The job is the first and fastest wheel of a servo's gear train, driven by the motor and fixed to a small steel pinion that passes the torque on.

Count heights from the wheel's underside, which rests on a fixed pad 3.2 across. The motor pinion has 11 teeth, module 0.3, 20°, profile shift +0.4, stands 9.0 mm from the wheel's axis, and reaches from -0.6 to 1.6. The steel pinion ends in a toothed stub, 3.07 mm over its tips and 1.0 long, which must hold in the wheel without any other fastening. The wheel is lowered into place past a fixed flat wall, 7.7 mm from its axis. The next wheel's underside passes at 1.35, and this wheel can rise by 0.2.

The motor gives 6.5 mN m at stall and 11,000 rpm. Everything runs in grease. We need 200,000 a year, at a low price.

With 11 teeth on the motor and 9.0 mm centres, the wheel gets 2 x 9.0 / 0.3 - 11 = 49 teeth, a reduction of 4.45. A shift of -0.4 matches the pinion's +0.4 and brings the tips to 15.06 mm, which pass the flat wall with 0.17 to spare.

At stall the teeth carry only 3.9 N, so a 1.0 mm face is enough. It also leaves 0.15 to the next wheel when this one has risen.

Nothing calls for a hub, since the stub is as long as the wheel is thick. That makes it a flat part, blanked from C260 brass strip, reamed and hobbed, which wastes far less metal and time than turning a 16 mm bar.

The bore is 3.0 mm, and the stub's hard teeth bite 0.035 into it on each side. That carries the 29 mN m of the stalled wheel by shape and not by friction alone. A 0.2 lead-in starts the stub straight and leaves 0.8 of full bore.

The model, in build123d:

```python
"""First wheel."""

import math
from build123d import *

LEAD_IN = 0.3
PRESSURE_ANGLE = 20
WHEEL_1 = (49, 0.3, -0.4, 0.04)
WHEEL_1_T = 1
WHEEL_1_BORE = 3


def tip_d(gear):
    teeth, module, shift, _ = gear
    return module * (teeth + 2 + 2 * shift)


def gear_outline(gear):
    """Involute teeth, the first on +x."""
    # The fillet that the hob leaves in each root is not drawn
    teeth, module, shift, thinning = gear
    alpha = math.radians(PRESSURE_ANGLE)
    pitch_r, tip_r = teeth * module / 2, tip_d(gear) / 2
    base_r, root_r = pitch_r * math.cos(alpha), tip_r - 2.25 * module
    thickness = module * (math.pi / 2 + 2 * shift * math.tan(alpha)) - thinning

    def flank(r, centre, side):
        roll = math.acos(min(base_r / r, 1))
        half = thickness / (2 * pitch_r) + (math.tan(alpha) - alpha) - (math.tan(roll) - roll)
        return r * math.cos(centre + side * half), r * math.sin(centre + side * half)

    start_r = max(base_r, root_r)
    radii = (start_r, (start_r + tip_r) / 2, tip_r)
    with BuildLine() as tooth:
        for side in (-1, 1):
            ThreePointArc(*(flank(r, 0, side) for r in radii))
            if root_r < start_r:
                Line(flank(root_r, 0, side), flank(start_r, 0, side))
        RadiusArc(flank(tip_r, 0, -1), flank(tip_r, 0, 1), -tip_r)
        RadiusArc(flank(root_r, 0, 1), flank(root_r, 2 * math.pi / teeth, -1), -root_r)
    with BuildSketch() as outline:
        make_face([place * edge for place in PolarLocations(0, teeth) for edge in tooth.edges()])
    return outline.sketch


def half_section(points):
    """A closed (radius, z) outline to revolve about z."""
    with BuildSketch(Plane.XZ) as section:
        Polygon(*points, align=None)
    return section.sketch


def bore(d, depth, lead=LEAD_IN):
    """The room of a round hole with its lead-in, from its mouth at z = 0 upward."""
    with BuildPart() as room:
        revolve(half_section([(0, 0), (d / 2 + lead, 0), (d / 2, lead), (d / 2, depth), (0, depth)]), Axis.Z)
    return room.part


def press_lead(length):
    """Lead-in of a press fit; a short one keeps most of its length."""
    return min(LEAD_IN, length / 5)


gear = WHEEL_1
thickness = WHEEL_1_T
bore_d = WHEEL_1_BORE

with BuildPart() as part:
    extrude(gear_outline(gear), amount=thickness)
    with Locations((0, 0, thickness)):
        add(bore(bore_d, thickness, press_lead(thickness)), rotation=(180, 0, 0), mode=Mode.SUBTRACT)

result = part.part
```
